- Insulates one end of a wound stator and half the length of its slots, and keeps the coil ends in place.
- Datum: the stack's front face, on the axis.
- Stack: 55 mm long, can come out 0.25 short. Eight slots midway between poles 45° apart: necks 5 wide, slot bottoms 25.6 from the axis, shoe backs at 19.05, mouths 2.2, corners rounded to 1.2. A second insulator enters from the far end.
- Winding: 0.6 mm wire, end turns from 0.9 to 4.1 mm above the face. The needle uses the full 2.2 mm mouth.
- End bell: octagonal room 26.3 from axis to side, narrowing to 25.9 at its 6.5 mm depth, round a hub up to 36.5 across.
- Copper at up to 130 °C, 24 V.
- 100,000 a year.

Eight thin, deep liners joined at one end call for injection moulding. Glass-filled nylon stands the 130 °C and the pull of the wire.

Each liner is 27.2 mm long, 0.3 short of half the stack, so it can't meet the one from the far end even in a short stack. Walls are 1 mm, with 0.05 play to the iron and 0.5° of draft. The draft narrows the liner as it goes down, so I start its mouth at 2.8 mm. It is still 2.3 at the bottom, and the needle keeps the iron's whole 2.2.

A 0.8 mm plate covers the stack's end under the wires. Round it runs an octagonal collar, 25.7 from axis to side, and inside stand eight curved fences 1 mm thick. Both rise to 4.7 mm, above the end turns at 4.1 and well short of the bell's floor.

CAD program (FreeCAD, mm):

```python
"""Front former."""

import FreeCAD as App
import Part
from FreeCAD import Vector
from math import cos, pi, radians, sin, tan

STACK = 55
POLES = 8
POLE_ANGLE = 360 / POLES
YOKE = 25.6  # from the axis to the bottom of the slots
NECK = 5
SHOE = 19.05  # from the axis to the backs of the shoes
SLOT_R, SLOT_MOUTH = 1.2, 2.2
LINER, LINER_R, LINER_PLAY, LINER_DRAFT = 1, 0.4, 0.05, 0.5
LINER_LENGTH = STACK / 2 - 0.3  # both formers seat even on a short stack
LINER_INSET = LINER_PLAY + LINER
LINER_LEAN = LINER_LENGTH * tan(radians(LINER_DRAFT))
LINER_BACK = 25.45  # from the axis to the inside of the liner's back, which cuts across the slot's corner
LINER_MOUTH = SLOT_MOUTH + 2 * (LINER_PLAY + LINER_LEAN)  # the lips stay behind the iron's all the way down, clear of the winding needle
PLATE, PLATE_HOLE_D = 0.8, 36.8
COLLAR, COLLAR_R = 25.7, 3
FENCE_IN, FENCE_OUT, FENCE_ANGLE = 18.5, 19.5, 32
FORMER_H = 4.7


def turned(x, y, angle):
    """The point x, y turned about the axis."""
    c, s = cos(radians(angle)), sin(radians(angle))
    return x * c - y * s, x * s + y * c


def rounded_polygon(corners, z=0, grow=0):
    """A wire at height z from counterclockwise corners (x, y, radius), its sides moved out by grow."""
    points = [Vector(x, y, z) for x, y, _ in corners]
    normals = [(b - a).cross(Vector(0, 0, 1)).normalize() for a, b in zip(points, points[1:] + points[:1])]
    bends = []
    for i, (_, _, radius) in enumerate(corners):
        before, after = normals[i - 1], normals[i]
        miter = (before + after) * (1 / (1 + before.dot(after)))
        r = radius + grow if radius else 0
        centre = points[i] + miter * (grow - r)
        middle = (before + after).normalize()
        bends.append((r, centre + before * r, centre + middle * r, centre + after * r))
    edges = []
    for (r, start, middle, end), following in zip(bends, bends[1:] + bends[:1]):
        if r:
            edges.append(Part.Arc(start, middle, end).toShape())
        edges.append(Part.LineSegment(end, following[1]).toShape())
    return Part.Wire(edges)


def drafted(corners, z, length, angle, grow=0):
    """The rounded polygon extruded from height z, its sides leaning in by the draft angle."""
    lean = abs(length) * tan(radians(angle))
    return Part.makeLoft([rounded_polygon(corners, z, grow), rounded_polygon(corners, z + length, grow - lean)], True, True)


def octagon_corners(side, radius):
    return [(*turned(side, side * tan(pi / POLES), k * POLE_ANGLE), radius) for k in range(POLES)]


def slot_corners(inset, back):
    """A winding slot that lies along X, drawn in by inset; back cuts across its outer corner."""
    half = radians(POLE_ANGLE / 2)
    neck, yoke, shoe = NECK / 2 + inset, YOKE - inset, SHOE + inset
    side = [
        (shoe, (neck - shoe * sin(half)) / cos(half), LINER_R),
        (*turned(yoke, neck, -POLE_ANGLE / 2), LINER_R),
        (back, (back * cos(half) - yoke) / sin(half), LINER_R),
    ]
    return side + [(x, -y, r) for x, y, r in reversed(side)]


def slot_core():
    """The room for the wire in one liner, with the mouth that the winding needle passes."""
    x1, x2, y = SHOE - SLOT_MOUTH, SHOE + SLOT_MOUTH, LINER_MOUTH / 2
    mouth = [(x1, -y, 0), (x2, -y, 0), (x2, y, 0), (x1, y, 0)]
    parts = []
    for corners in (slot_corners(LINER_INSET, LINER_BACK), mouth):
        parts.append(drafted(corners, 0, -LINER_LENGTH, LINER_DRAFT))
        parts.append(Part.Face(rounded_polygon(corners)).extrude(Vector(0, 0, PLATE)))
    return parts[0].multiFuse(parts[1:]).removeSplitter()


def fence_outline(z, grow=0):
    """A slot along an arc about the axis, at height z, drawn out by grow."""
    inner, outer = FENCE_IN - grow, FENCE_OUT + grow
    middle, r, half = (inner + outer) / 2, (outer - inner) / 2, FENCE_ANGLE / 2
    a, b = Vector(*turned(outer, 0, -half), z), Vector(*turned(outer, 0, half), z)
    c, d = Vector(*turned(inner, 0, half), z), Vector(*turned(inner, 0, -half), z)
    return Part.Wire([
        Part.Arc(a, Vector(outer, 0, z), b).toShape(),
        Part.Arc(b, Vector(*turned(middle, r, half), z), c).toShape(),
        Part.Arc(c, Vector(inner, 0, z), d).toShape(),
        Part.Arc(d, Vector(*turned(middle, -r, -half), z), a).toShape(),
    ])


def around(shape, start=0):
    """Copies of the shape about the axis, one for each pole."""
    return [shape.rotated(Vector(0, 0, 0), Vector(0, 0, 1), start + k * POLE_ANGLE) for k in range(POLES)]


def former():
    """An end plate with a collar and eight fences above it, and eight slot liners below."""
    liner = drafted(slot_corners(LINER_INSET, LINER_BACK), 0, -LINER_LENGTH, LINER_DRAFT, LINER)
    fence_lean = (FORMER_H - PLATE) * tan(radians(LINER_DRAFT))
    fence = Part.makeLoft([fence_outline(PLATE), fence_outline(FORMER_H, -fence_lean)], True, True)

    body = drafted(octagon_corners(COLLAR, COLLAR_R), 0, FORMER_H, LINER_DRAFT)
    body = body.cut(drafted(octagon_corners(YOKE - LINER_INSET, SLOT_R), PLATE, FORMER_H, -LINER_DRAFT))
    body = body.cut(Part.makeCylinder(PLATE_HOLE_D / 2, FORMER_H + 2, Vector(0, 0, -1)))
    body = body.multiFuse(around(fence) + around(liner, POLE_ANGLE / 2)).removeSplitter()
    return body.cut(around(slot_core(), POLE_ANGLE / 2)).removeSplitter()


result = former()
Part.show(result)
```
